- Watertight housing for a camera with lamps, on an underwater robot working 30 m deep in gritty fresh water. Two per robot, 120 a year.
- Datum: the rear face of the front glass, distances going back.
- Glass: 58 mm across and 5 mm thick, sealed by an O-ring 52 × 2 behind it. Water pressure pushes the glass back; it must not crush the ring.
- A screwed ring of 316 stainless steel, M60 × 1.5 inside, holds the glass from the front. Its rear edge is at 25.
- The camera module is 49.8 mm across and fills the space back to 62.
- One cable leaves at the back through an M12 gland.
- The housing lies in a cradle with a seat of 62 mm diameter, from 26.5 to 61.5, held by two band clamps.
- The glass must come out for service without special tools.

A round glass, a round module and a round seat call for a turned pot. I choose 316: its thread is unscrewed for service and scratched by grit, and it has no coating to lose. The ring is of 316 too, and dry threads of that pair gall and can seize. So the thread must be wiped clean of grit and coated with anti-seize paste each time the ring goes on.

The bore is 50 mm and runs to the module's rear end, where a floor of 8 mm gives the M12 gland its thread. Outside, the rear part is 62 mm for the cradle. In front it steps down to the M60 thread, with a relief groove behind it so that the ring can run fully on. Behind the front rim the thinnest wall, at that groove, is 3.9 mm. Three bar puts only about 0.3 × 31 / 3.9 = 2.4 MPa into it.

The front edge protects the seal. The O-ring lies in a step 1.5 mm below a narrow rim. As pressure pushes the glass back it meets the rim after 0.2 mm, so the 2 mm ring is never squeezed by more than a quarter.

CAD program (FreeCAD, mm):

```python
"""Camera body. z points forward from the screwed ring's front face; the brief's datum, the glass's rear face, is at z = -8."""

import math
import FreeCAD as App
import Part
from FreeCAD import Vector

BEZEL_LENGTH = 33
CAMERA_RADIUS = 31
CAMERA_LENGTH = 78
GLASS_BACK = -8


def toward(a, b, length):
    return tuple(p + (q - p) * length / math.dist(a, b) for p, q in zip(a, b))


def half_section(*corners):
    """Corners (r, z) of a turned piece; a third number chamfers that corner."""
    points = []
    for before, corner, after in zip(corners[-1:] + corners[:-1], corners, corners[1:] + corners[:1]):
        here = corner[:2]
        points += [toward(here, before[:2], corner[2]), toward(here, after[:2], corner[2])] if len(corner) > 2 else [here]
    return points


def upright(points):
    """A half section, ready to be revolved about z."""
    return Part.Face(Part.makePolygon([Vector(r, 0, z) for r, z in points + points[:1]]))


CAMERA_THREAD = 60  # M60 x 1.5
CAMERA_FLOOR, CAMERA_RIM, CAMERA_REBATE = 8 - CAMERA_LENGTH, GLASS_BACK - 0.2, GLASS_BACK - 1.7
CAMERA_SECTION = half_section(
    (6, -CAMERA_LENGTH), (CAMERA_RADIUS, -CAMERA_LENGTH, 1.5), (CAMERA_RADIUS, -BEZEL_LENGTH - 1, 0.4), (28.9, -BEZEL_LENGTH - 1), (28.9, -BEZEL_LENGTH + 2), (CAMERA_THREAD / 2, -BEZEL_LENGTH + 2),
    (CAMERA_THREAD / 2, CAMERA_REBATE, 1.2), (26.1, CAMERA_REBATE), (26.1, CAMERA_RIM), (25, CAMERA_RIM), (25, CAMERA_FLOOR), (6, CAMERA_FLOOR))

body = upright(CAMERA_SECTION).revolve(Vector(0, 0, 0), Vector(0, 0, 1), 360)

result = body
Part.show(result)
```
